- Closes the seal round a sliding push pin at the nose of a high-pressure valve, and guides the pin.
- Datum: the valve's nose face; depths run inward.
- Valve body: 7/16-28 thread to 11 mm deep, then a 7.5 mm seal bore from 12.5 to 20.5 mm.
- In that bore, from its floor: an O-ring needing 3.6 mm of length, then a 1.2 mm back-up ring. The nut holds them there.
- Pin: 2.95 mm stem, hardened and ground; sticks out 7.6 mm from the nose face at rest and 5.5 mm when pushed in. The part that pushes it is wider than the nut's bore and must not touch the nut.
- Thrust outward: 1.3 kN at 345 bar.
- Wet, up to 150 °C. 50,000 a year.

The pin needs a close, long guide that stays square to the seal. I turn the nut from 12.7 mm hexagon bar in C360 brass, which runs well against a hardened pin, and cut tip, thread and bore in one chucking so that they share an axis.

The head tightens on the nose face, so the tip always ends 15.7 mm deep and the O-ring keeps its room however hard the nut is done up. The last 3.2 mm of the 7.45 mm tip enters the seal bore and centres the nut there. The bore is 3.0 mm, 0.05 mm over the stem, and 19.2 mm long.

The head is only 3.5 mm high. With the pin fully in, that leaves 2 mm between the nut and whatever pushes the pin. About 8 mm of thread holds the 1.3 kN, with a relief under the head so that it seats flat.

CAD program (FreeCAD, mm):

```python
"""Gland nut. Its head is tightened on the body's nose; its tip closes the gland and centres in it, and its bore guides the pin.
z runs inward along the valve's axis; the nose face is at z = -48.5."""

import math

import FreeCAD as App
import Part
from FreeCAD import Vector

BODY_NOSE = -48.5
GLAND = 7.5
GLAND_FLOOR = -28
RING_ROOM = 3.6
BACKUP_THICK = 1.2
NUT_THREAD = 11.11
NUT_HEX = 12.7
NUT_HEAD = 3.5
NUT_THREAD_FROM = -39
NUT_TIP = GLAND_FLOOR - RING_ROOM - BACKUP_THICK
FIT = 0.05
STEM = 3


def section(*points):
    """Half a round piece, from (diameter, z) points."""
    corners = [Vector(d / 2, 0, z) for d, z in points]
    return Part.Face(Part.makePolygon(corners + corners[:1]))


def grooved(d, groove):
    root, start, end = groove
    return [(d, start), (root, start), (root, end), (d, end)]


NUT_RELIEF = (NUT_THREAD - 1.5, BODY_NOSE + 1.5, BODY_NOSE)
NUT_SHANK = [(GLAND - FIT - 0.2, NUT_TIP), (GLAND - FIT, NUT_TIP - 0.1), (GLAND - FIT, NUT_THREAD_FROM), (NUT_THREAD - 1.4, NUT_THREAD_FROM),
             (NUT_THREAD, NUT_THREAD_FROM - 0.7), *grooved(NUT_THREAD, NUT_RELIEF)[:3]]
NUT_CROWN = [(NUT_HEX + 2.4, BODY_NOSE), (NUT_HEX + 2.4, BODY_NOSE - NUT_HEAD + 1.4), (NUT_HEX - 0.4, BODY_NOSE - NUT_HEAD)]
across_flats = NUT_HEX
outside = (NUT_SHANK + NUT_CROWN)[::-1]
inside = [(STEM, NUT_TIP), (STEM, BODY_NOSE - NUT_HEAD)]

turned = section(*outside, *inside).revolve(Vector(0, 0, 0), Vector(0, 0, 1), 360)

corner_radius = across_flats / 2 / math.cos(math.pi / 6)
corners = [
    Vector(corner_radius * math.cos(i * math.pi / 3), corner_radius * math.sin(i * math.pi / 3), outside[0][1])
    for i in range(6)
]
hexagon = Part.Face(Part.makePolygon(corners + corners[:1]))

result = hexagon.extrude(Vector(0, 0, outside[-1][1] - outside[0][1])).common(turned)
Part.show(result)
```
